The forearm of an arm prosthesis swings on this pivot, which also carries the clamp force of the elbow's friction brake.

Measure from the outer face of the fork's inner ear, along the axis:
- 0 to 6 mm: the ear, reamed 8.00 mm
- 7 to 13 mm: the forearm beam, with a bush of 8 mm bore, between two 1 mm washers
- 14 to 19.5 mm: brake plate, 8.00 mm bore, which must slide
- 19.5 to 24.5 mm: five disc springs, 8.2 mm bore, which need guiding slack or tight
- 24.5 to 29.5 mm: a cup, bored 8.1 mm for its first 2.7 mm, then 6.4 mm
- from 29.5 mm: an M6 lock nut, up to 8 mm high

The springs pull with 930 N. A locked elbow under full load adds 420 N across the beam. The pivot must not turn when the nut is tightened. Leads pass over the inner ear, so at most 3 mm may stand out there; the far end may reach 45 mm. 120 a year.

One turned pin can locate the beam, guide the springs and carry the nut. Stainless 303 turns well and needs no coating against sweat.

The head is 12 mm across and 2 mm thick. The first 5 mm under it measure 8.04 mm and press into the ear, which holds the pin still while the nut turns. The rest of the shank is 7.97 mm, so bush and brake plate slide on it.

The plain shank runs to 26.2 mm, 1.7 mm past the last spring. All five discs stay guided even before they are tightened, and the cup bridges the shank's end. A relief of 4.6 mm diameter then leads to the M6 thread, from 28.2 to 38.7 mm, long enough to pass right through the nut.

The relief is the weakest section in tension: 930 / 16.6 mm² = 56 MPa. Taken as a cantilever from the ear, the shank bends at 420 × 4 / 49.7 = 34 MPa. Both are low for this steel.

The model, in build123d:

```python
"""Elbow pivot."""

from build123d import *

PRESS = 0.02
BEAM_T = 6
FORK_W = 20
PIVOT_D = 8
THRUST_T = 1
PIN_HEAD = 2
BRAKE_T = 5.5
BRAKE_DISC, BRAKE_DISCS = (16, 8.2, 0.9, 1), 5
BRAKE_Z = (FORK_W + BEAM_T) / 2 + THRUST_T  # along the pivot, from under its head
BRAKE_CUP_Z = BRAKE_Z + BRAKE_T + BRAKE_DISCS * BRAKE_DISC[3]
PIVOT_SHANK = BRAKE_CUP_Z + 1.7  # it guides all the discs, slack or tight
PIVOT_THREAD = (6, PIVOT_SHANK + 2, PIVOT_SHANK + 12.5)  # diameter, from, to


def outline(*corners):
    """The face inside corners (x, y) or (x, y, fillet radius)."""
    face = Face(Wire.make_polygon([c[:2] for c in corners]))
    for x, y, radius in (c for c in corners if len(c) > 2):
        face = face.fillet_2d(radius, [face.vertices().sort_by_distance((x, y, 0))[0]])
    return face


def turned(profile, mode=Mode.ADD):
    """Revolves a profile of (radius, z) about z."""
    revolve(Plane.XZ * outline(*profile), Axis.Z, mode=mode)


def pivot_profile():
    r, tight, end, (d, start, tip) = PIVOT_D / 2 - 0.015, PIVOT_D / 2 + PRESS, PIVOT_SHANK, PIVOT_THREAD
    return [(0, -PIN_HEAD), (5.6, -PIN_HEAD), (6, 0.4 - PIN_HEAD), (6, 0), (tight, 0), (tight, 5), (r, 5.5), (r, end - 0.4), (r - 0.4, end),
            (d / 2 - 0.7, end), (d / 2 - 0.7, start), (d / 2, start), (d / 2, tip - 0.7), (d / 2 - 0.7, tip), (0, tip)]


with BuildPart() as pivot:
    turned(pivot_profile())

result = pivot.part
```
